Steel strip runs through a stamping die in the grooves of sprung pins. If it jumps out, it must not slide away sideways. This part stands beside the strip, between two pins, and stops it.

- The strip's edge runs 49 mm from the die's centre line. Its upper side is 4.4 mm above the die face when lifted; the pins' tops then stand 10 mm above that face.
- A seat is milled in the die face with its centre 63 mm from the centre line: 18.2 mm across the feed, 12.2 mm along it, 1 mm deep, corners R2.5.
- In the seat is an M5 threaded hole, 3 mm from the seat's centre on the side away from the strip.
- When the die closes, a recess 20 × 15 mm, 12 mm deep with R3.5 corners, comes down centred over the seat.
- Load: an occasional nudge from 0.4 mm strip. Oily.
- 84 a year.

The strip on the pins and the recess above set the height. A strip that has jumped out upward lies on the pins' tops, 10 to 10.4 mm above the die face. The block stands 11 mm above that face, 0.6 mm higher than this strip and 1 mm below the recess floor. An edge that strays at the lifted strip's own height, 4.4 mm, meets the block's side too.

A plain block 6 mm high, with the screw's head on top, would also fit under the recess. But it would be 4 mm too low for a strip on the pins, and leave only the screw's head to catch it, 12.75 mm from where the strip's edge should run. So the head is sunk in a counterbore 9.5 mm wide and 5.5 mm deep. A standard M5 socket head is 5 mm high, and ends 0.5 mm below the block's top. The wall round the counterbore is 1.25 mm at its thinnest, but 7.25 mm toward the strip, where the nudge comes.

In plan the block is 18 × 12 mm with R2.5 corners. That leaves 0.1 mm a side in the seat, and the 1 mm it sinks in keeps it from turning on its single screw. Its inner face stands 5 mm from the strip's edge, clear of it in normal running.

The 5.5 mm screw hole sits 3 mm off centre, over the thread. The strip only nudges it, so C45 bar, milled and left unhardened, is enough.

The part in build123d (millimetres):

```python
"""Guard block."""

from build123d import *

SCREW = {4: (0.7, 4.5, 8, 5), 5: (0.8, 5.5, 9.5, 5.5), 6: (1, 6.6, 11, 7), 8: (1.25, 9, 14, 9), 12: (1.75, 13.5, 20, 13)}
BLOCK = (18, 12)
BLOCK_OFF = 3
BLOCK_R = 2.5
BLOCK_H = 11  # above the die face; a strip that has jumped onto the pins' tops reaches 10.4
BLOCK_SINK = 1
BASE = (Align.CENTER, Align.CENTER, Align.MIN)


def holes(points, d, z0, z1):
    if points:
        with Locations(*[(x, y, min(z0, z1)) for x, y in points]):
            Cylinder(d / 2, abs(z1 - z0), align=BASE, mode=Mode.SUBTRACT)


def prism(outlines, z0, z1, mode=Mode.SUBTRACT, plane=Plane.XY):
    """Extrudes outlines, each a list of corners (x, y) or (x, y, radius), from z0 to z1 over a plane."""
    for outline in outlines:
        with BuildSketch(plane.offset(z0)) as sketch:
            Polygon(*[corner[:2] for corner in outline], align=None)
            for x, y, *r in outline:
                if any(r):
                    fillet(sketch.vertices().sort_by_distance((x, y))[0], *r)
        extrude(sketch.sketch, z1 - z0, dir=plane.z_dir, mode=mode)


def rect(size, at=(0, 0), r=0, grow=0):
    w, l = size[0] / 2 + grow, size[1] / 2 + grow
    return [(at[0] + sx * w, at[1] + sy * l, r) for sx, sy in ((-1, -1), (1, -1), (1, 1), (-1, 1))]


with BuildPart() as part:
    prism([rect(BLOCK, r=BLOCK_R)], -BLOCK_SINK, BLOCK_H, Mode.ADD)
    holes([(-BLOCK_OFF, 0)], SCREW[5][1], -BLOCK_SINK, BLOCK_H)
    holes([(-BLOCK_OFF, 0)], SCREW[5][2], BLOCK_H - SCREW[5][3], BLOCK_H)  # sinks the screw's head

result = part.part
```
